The landing skids of a 33 kg drone are two horizontal tubes, and each open tube end needs a foot: 800 a year.

- The tube is 16 mm outside with a 1 mm wall, 500 mm long, composite of 80 GPa, sawn square.
- Two metal fittings, each 21 mm long and centred 58.5 mm either side of the tube's middle, reach 10.2 mm below its axis. They must stay off the ground.
- A hard landing puts 243 N on each foot.
- The foot closes the tube against dirt, grips smooth floors and vehicle beds, and doesn't mark them.
- It goes on by hand without tools or glue, and doesn't fall off when the drone is carried.
- Service is outdoors, in sun, rain and -10 to 40 °C.

Grip, cushioning and a push fit all point to rubber. EPDM stands up to sun, rain and cold. The foot is pressed in a mould whose core forms the blind bore.

The bore is 15.4 mm, so it stretches by 0.6 mm over the 16 mm tube and holds by friction over 24 mm of length. A 1 mm lead-in starts it on the tube, and a 3 mm end wall closes it.

The largest diameter is 44 mm. It lifts the tube's axis 22 mm off the ground and leaves 11.8 mm under the metal fittings. A hard landing needs that much, because the tube bends as well as the rubber squashing. With 243 N at the foot's middle, the 170 mm overhang bends by 243 × 170³ / (3 × 80,000 × 1331) = 3.7 mm, and the bend between the fittings can add 243 × 180.5² × 48 / (80,000 × 1331) = 3.6 mm. So 7.3 mm goes to the tube's bend and 4.5 mm is left for the rubber, which at 60 Shore A squashes by some 4 mm. A 28 mm foot leaves only 3.8 mm under the fittings, 3.5 mm short of the tube's bend alone, and they strike the ground.

Two grooves, 3 mm wide and 37 mm in diameter, part the outside into a middle band and two 42 mm end bands. The middle band meets the ground first. At the grooves 10.8 mm of rubber remains round the tube.

The part in build123d (millimetres):

```python
"""Foot."""

from build123d import *

FOOT_D, FOOT_LENGTH, FOOT_END, FOOT_BORE = 44, 28, 3, 15.4
FOOT_BAND_D, FOOT_BAND, FOOT_GROOVE_D, FOOT_GROOVE_W = 42, 6, 37, 3
FOOT_EDGE, FOOT_END_ROUND = 1.2, 3


def nearest(sketch, *points):
    """The corners of a sketch that lie at these points."""
    return [sketch.vertices().sort_by_distance((*point, 0))[0] for point in points]


def between(x0, x1, y0, y1):
    """Corners of an upright rectangle."""
    return [(x0, y0), (x1, y0), (x1, y1), (x0, y1)]


with BuildPart() as foot:
    with BuildSketch(Plane.XZ) as half:
        Polygon(*between(0, FOOT_BAND_D / 2, 0, FOOT_LENGTH), align=None)
        Polygon(*between(0, FOOT_D / 2, FOOT_BAND, FOOT_LENGTH - FOOT_BAND), align=None)
        for z in (FOOT_BAND, FOOT_LENGTH - FOOT_BAND - FOOT_GROOVE_W):
            Polygon(*between(FOOT_GROOVE_D / 2, FOOT_D, z, z + FOOT_GROOVE_W), align=None, mode=Mode.SUBTRACT)
        fillet(half.vertices().filter_by_position(Axis.X, FOOT_BORE / 2, FOOT_D).filter_by_position(Axis.Y, 1, FOOT_LENGTH - 1), FOOT_EDGE)
        fillet(nearest(half, (FOOT_BAND_D / 2, 0), (FOOT_BAND_D / 2, FOOT_LENGTH)), FOOT_END_ROUND)
    revolve(axis=Axis.Z)
    with Locations((0, 0, FOOT_LENGTH)):
        CounterSinkHole(FOOT_BORE / 2, FOOT_BORE / 2 + 1, FOOT_LENGTH - FOOT_END, 90)

result = foot.part
```
